Design the shaft that rocks a microtome's arm and also lifts a roller to draw the specimen off the knife.

Measure z along the shaft from the flange face of the first bush. Two 12 mm bushes lie at z = 0 to 12 and 21 to 33. A coupling hub of 12 mm bore grips from z = 33.1 to 44.1 and brings up to 7.5 N·m.

A 6 mm hardened pin, 21 mm off the axis, drives the arm's link, centred at z = -24.7, with up to 730 N. A spacer on the pin bears against the shaft at z = -8.2.

The roller, 13 mm in diameter, spans z = -5.8 to 3.2 directly above the shaft. At rest on its stop its centre is 34.0 mm above the axis. It must rise 0.4 mm in the upstroke, with the peak when the rising pin is level with the axis, and stay on its stop through the cut.

Speed is 40 rpm, at -30 °C. Quantity: 150 a year.

Crank and cam can share one disc, so shaft and web are a single turned piece of 303 stainless, which resists thaw water.

The web is 8 mm thick and fills the space between spacer and bush, with 0.2 mm to spare. Its rim is 55 mm in diameter, because the resting roller's surface is 34 - 6.5 = 27.5 mm from the axis. The rim is cut 0.4 mm off centre, toward a point 90° ahead of the pin. For half a turn it lifts the roller by up to 0.4 mm; for the other half it drops away and leaves the roller on its stop.

The journal is 11.96 mm in diameter, for the 12 mm bushes. At the middle of the first bush the link bends it with 730 x 30.7 = 22,400 N·mm. Divided by π x 11.96³/32 = 168 mm³, that is 133 MPa, against a yield of about 240.

The pin is pressed into a 5.97 mm hole. A chamfer at the far end leads into bushes and coupling.

CAD program (build123d, mm):

```python
"""Crankshaft. Here z = 0 is the web's face on the spacer's side, which the brief puts at z = -8.2. The pin lies on +x and turns toward -y."""

import math
from build123d import *

CUT = Mode.SUBTRACT
KEEP = Mode.INTERSECT
UP = (0, 0, 1)


def sin(a):
    return math.sin(math.radians(a))


def cos(a):
    return math.cos(math.radians(a))


def toward(at, direction):
    """The place whose z points along direction."""
    return Plane(at, z_dir=direction).location


THROW = 21
WEB_Y = (32, 40)
PEDESTAL_Y = (43.2, 70.2)
CAM_D = 55
CAM_LIFT = 0.4
COUPLING_Y = PEDESTAL_Y[1] + 3.1
COUPLING_HUB = 11


def rounded_line(corners, radii, closed=True):
    ends = []
    for before, p, after, r in zip(corners[-1:] + corners[:-1], corners, corners[1:] + corners[:1], radii):
        a, b = ((q - p).normalized() for q in (before, after))
        half = a.get_angle(b) / 2
        ends.append((p + a * r * cos(half) / sin(half), p + (a + b).normalized() * (r / sin(half) - r), p + b * r * cos(half) / sin(half)) if r else (p,))
    edges = [Edge.make_three_point_arc(*e) for e in ends if len(e) > 1]
    return Wire(edges + [Edge.make_line(e[-1], f[0]) for e, f in zip(ends, ends[1:] + ends[:closed]) if (e[-1] - f[0]).length > 1e-6])


def outline(points):
    """A face through (x, y) corners; a third number rounds that corner."""
    return Face(rounded_line([Vector(*p[:2]) for p in points], [sum(p[2:]) for p in points]))


def rod(d, z0, z1):
    return Solid.make_cylinder(d / 2, z1 - z0, Plane.XY.offset(z0))


def turned(profile):
    """A (diameter, z) profile revolved about z."""
    return Solid.revolve(Rot(90, 0, 0) * outline([(d / 2, *rest) for d, *rest in profile]), 360, Axis.Z)


def holes(places, direction, d, depth):
    add([toward(p, direction) * rod(d, 0, depth) for p in places], mode=CUT)


JOURNAL_END = COUPLING_Y + COUPLING_HUB - WEB_Y[0]
CRANKSHAFT = [(0, 0), (56.5, 0), (56.5, 8), (11.96, 8), (11.96, JOURNAL_END - 0.6), (10.8, JOURNAL_END), (0, JOURNAL_END)]

with BuildPart() as crank:
    add(turned(CRANKSHAFT))
    add(Pos(0, -CAM_LIFT) * rod(CAM_D, 0, JOURNAL_END), mode=KEEP)
    holes([(THROW, 0, 0)], UP, 5.97, 8)

result = crank.part
```
